To focus a microscope, this piece lifts its nosepiece, 1.05 kg in all, by 4.5 mm and lowers it by 10.5 mm; 3,000 are made a year. From the light axis and the bench, a ball-guide carriage offers a face 26 mm left, 20 × 39.8 mm, centred 62 mm ahead and 50.5 mm up, with M3 threads 15 × 16 mm apart; a rack lies against a face 18 mm left on M3 screws 82 mm ahead, 52.5 and 75.5 mm up, and a fixed 6 mm pin 45 mm ahead, 52 mm up, ends the stroke. The nosepiece rests 117.5 mm up on M4 screws 22 mm left, 12 mm ahead and behind, above a floor slot of 13 × 42 mm centred 22 mm left and starting 81 mm up. This floor ends 40 mm ahead, and a kerb on it leaves an opening of 10.7 × 38.7 mm at its top, 95 mm up, centred 22.2 mm left. A rubber collar grips the piece at 107.5 mm, and a forced knob drives rack against pin with 278 N.

Carriage and rack lie on two parallel faces 8 mm apart, so the carrier is a flat profile: laser-cut 6061-T6 plate, then drilled, slotted and faced at its top, and anodised. The M4 screws in its upper edge have 2 mm of metal on either side.

A low part holds guide, stop and rack. From it a riser 36 mm wide goes up through the floor, with 3 mm free at each end of the slot and 2.5 mm on each side. The kerb is closer: it leaves 1.35 mm at each end and 1.1 mm on the right. The shoulder beside the riser is at 72 mm, so it stays below the floor at the top of travel. The corner that holds the rack then reaches 79 + 4.5 = 83.5 mm, but it lies more than 66 mm ahead, where the floor has ended.

Two 3 mm dowels, 26 mm apart, bear on the flank of the carriage and set the carrier upright; screws in clearance holes would not.

The stop is a 6.1 mm slot with 15 mm between its end centres, which gives the stroke without another part. At a forced stop the pin presses on it with 278 / (6 × 8) = 5.8 MPa.

The part in OpenSCAD (millimetres):

```openscad
// Carrier.

$fn = 96;
eps = 0.01;

PIN_GRIP = 0.015;
M4_PITCH = 0.7;

LIFT_RANGE = [-10.5, 4.5];
GUIDE_Y = -62;
CARRIAGE_Z = 50.5;
CARRIER_X = -26;
CARRIER_T = 8;
CARRIER_TOP = 117.5;
RISER_W = 36;
CARRIAGE_SCREWS = [for (y = [-7.5, 7.5], z = [-8, 8]) [GUIDE_Y + y, CARRIAGE_Z + z]];
CARRIAGE_DOWELS = [for (z = [-13, 13]) [GUIDE_Y - 11.5, CARRIAGE_Z + z]];  // the flank of the carriage lies on them
STOP_PIN = [-45, 52];
STOP_PIN_D = 6;
CARRIER_OUTLINE = [
    [-86, 33, 4], [-20, 33, 20], [RISER_W / 2, 71, 10],
    [RISER_W / 2, CARRIER_TOP], [-RISER_W / 2, CARRIER_TOP],
    [-RISER_W / 2, 72, 6], [-66, 72, 6], [-73, 79, 2], [-86, 79, 2]
];
NOSE_SCREWS = [for (y = [-12, 12]) [CARRIER_X + CARRIER_T / 2, y]];
RACK_SCREWS = [[-82, 52.5], [-82, 75.5]];
RACK_X = CARRIER_X + CARRIER_T;
STOP_SLOT = [for (lift = LIFT_RANGE) [STOP_PIN.x, STOP_PIN.y - lift]];
STOP_SLOT_W = STOP_PIN_D + 0.1;

function xy(p) = [p[0], p[1]];
function unit(v) = v / norm(v);

// The arc of radius r that rounds the corner b between a and c.
function rounded(a, b, c, r) =
    let (
        u = unit(a - b),
        v = unit(c - b),
        angle = acos(u * v),
        centre = b + unit(u + v) * r / sin(angle / 2),
        from = b + u * r / tan(angle / 2) - centre,
        start = atan2(from[1], from[0]),
        sweep = (180 - angle) * sign(cross(b - a, c - b)),
        n = ceil($fn * abs(sweep) / 360)
    )
    [for (i = [0 : n]) centre + r * [cos(start + sweep * i / n), sin(start + sweep * i / n)]];

// A face through points. [x, y, r] is a rounded corner.
module outline(points) {
    n = len(points);
    polygon([
        for (i = [0 : n - 1])
            let (p = points[i])
            each len(p) == 3
                ? rounded(xy(points[(i + n - 1) % n]), xy(p), xy(points[(i + 1) % n]), p[2])
                : [p]
    ]);
}

module hole(d, depth) {
    translate([0, 0, -eps])
        cylinder(d = d, h = depth + eps);
}

// Holes from the rack side, along -x.
module across(places, d, depth) {
    for (p = places)
        translate([RACK_X, p[0], p[1]])
            rotate([0, -90, 0])
                hole(d, depth);
}

module carrier_holes() {
    across(CARRIAGE_SCREWS, 3.4, CARRIER_T + 1);
    across(CARRIAGE_SCREWS, 6, 2.5);
    across(RACK_SCREWS, 3, CARRIER_T + 1);
    across(CARRIAGE_DOWELS, 3 - PIN_GRIP, CARRIER_T + 1);
}

// Tapped to their depth, and the core hole goes three pitches further.
module carrier_end_holes() {
    for (p = NOSE_SCREWS)
        translate([p[0], p[1], CARRIER_TOP])
            rotate([180, 0, 0]) {
                hole(4, 9);
                hole(4 - M4_PITCH, 9 + 3 * M4_PITCH);
            }
}

difference() {
    translate([CARRIER_X, 0, 0])
        rotate([90, 0, 90])
            linear_extrude(CARRIER_T)
                difference() {
                    outline(CARRIER_OUTLINE);
                    hull()
                        for (p = STOP_SLOT)
                            translate(p)
                                circle(d = STOP_SLOT_W);
                }
    carrier_holes();
    carrier_end_holes();
}
```
